A spray nozzle is raised and lowered by a hand-turned screw. This is the travelling nut that carries the nozzle's bracket. The origin is on the screw's axis.

- Screw: M8 x 1.25, stainless, upright.
- Guide: a flat upright wall at x = 19, 30 mm wide, between two shelves 68 mm apart. Inside bend radius 3 mm. The nut must travel 50 mm and stop against the shelves.
- The wall alone keeps the nut from turning; 2 degrees of play is allowed.
- Bracket: a flat plate 28 mm wide against a face at x = -16, held by two M4 screws at y = ±8 that go in 9 mm.
- It runs dry, in paint mist and wash water, with the nozzle 39 mm from the screw.

Two hundred a year.

Stainless on stainless would seize when run dry, so the nut is brass C360, which also cuts easily. It is a milled block with drilled and tapped holes.

Travel sets the height: 68 - 50 = 18 mm, which gives the M8 thread more than two diameters and steadies the overhanging nozzle. The width is 28 mm, the same as the bracket.

The back face stands 0.4 mm from the guide's wall. The block can turn until a corner touches, about 0.4 / 14 = 1.6 degrees, which moves the nozzle 1.1 mm. The upper and lower back edges have 3 mm chamfers; without them the block would meet the guide's bends before it reached the shelves.

The M4 threads are 10 mm deep for screws that enter 9. At y = ±8 they leave over 3 mm of metal to the M8 hole.

The model, in CadQuery:

```python
"""Nozzle slide."""

from math import radians, tan
import cadquery as cq

PITCH = {3: 0.5, 4: 0.7, 5: 0.8, 6: 1, 8: 1.25}
HEIGHT_X = 42
GUIDE_X = 61
SLIDE_H = 18
SLIDE_BACK = 26
SLIDE_SCREW_Y = 8
SLIDE_PLAY = 0.4
SIDES = (-1, 1)


def tapped(size, point, depth):
    """A blind hole along +x that goes on deeper at its core size and ends in the drill's point."""
    core = size - PITCH[size]
    bottom = depth + 3 * PITCH[size]
    tip = core / 2 / tan(radians(59))
    return (
        cq.Workplane("XY", origin=point)
        .polyline([
            (0, 0),
            (0, size / 2),
            (depth, size / 2),
            (depth, core / 2),
            (bottom, core / 2),
            (bottom + tip, 0),
        ])
        .close()
        .revolve(360, (0, 0, 0), (1, 0, 0))
    )


front, back = SLIDE_BACK - HEIGHT_X, GUIDE_X - HEIGHT_X - SLIDE_PLAY
slide = (
    cq.Workplane("XY")
    .center((front + back) / 2, 0)
    .box(back - front, 28, SLIDE_H, centered=(True, True, False))
    .faces(">X").edges("|Y").chamfer(3)
    .faces(">Z").workplane(origin=(0, 0, 0))
    .hole(8)
)
for s in SIDES:
    slide = slide.cut(tapped(4, (front, s * SLIDE_SCREW_Y, SLIDE_H / 2), 10))

result = slide
```
